Where bought hose ends and swivels meet a fire robot's stainless pipework, we need a mating flange to EN 1092-1 DN65 PN16: 185 mm across, with eight M16 bolts on a 145 mm circle. The bought flange is 18 mm thick and seals on a 1.6 mm flat gasket. The same part must suit two pipes: one of 88.9 mm that enters it, and one of 114.3 mm that ends against its back. In one place a cowl hides the back completely. Pressure reaches 16 bar, in dirty fire water. The yearly need is 120.

The hidden back decides this part: nobody can hold a nut there. Even on the open 114.3 mm pipe a nut's corners would come within 1.5 mm of the wall, where the weld has to go. So the eight holes are tapped M16, and the bolts go in from the hose's side.

That sets the thickness at 20 mm. An M16 × 35 bolt passes the other flange and gasket and still has about 15 mm of thread. If 16 bar acted over the whole bolt circle, each bolt would carry 1.6 × 16,500 / 8 = 3.3 kN, which is little.

The bore is 89.2 mm. The smaller pipe slips in with 0.3 mm of play for welding; the larger one stands on the solid ring round the bore. The flange is laser-cut from 304 plate, to match the pipes and resist the water.

The model, in OpenSCAD:

```openscad
// Pipe flange.

$fn = 192;

WELD_PLAY = 0.3;
HOSE_FLANGE_D = 185;
PIPE_FLANGE_T = 20;
HOSE_BOLT_R = 72.5;
HOSE_BOLTS = 8;
PIPE_D = 88.9;

bore = PIPE_D + WELD_PLAY;
t = PIPE_FLANGE_T;
hole_d = 16;

// Round holes on a bolt circle.
module holes(r, count, d, start = 0) {
    for (k = [0 : count - 1])
        rotate(start + 360 * k / count)
            translate([r, 0])
                circle(d = d);
}

module ring_plate(outer_d, inner_d, t) {
    linear_extrude(height = t)
        difference() {
            circle(d = outer_d);
            circle(d = inner_d);
            children();
        }
}

ring_plate(HOSE_FLANGE_D, bore, t)
    holes(HOSE_BOLT_R, HOSE_BOLTS, hole_d, 180 / HOSE_BOLTS);
```
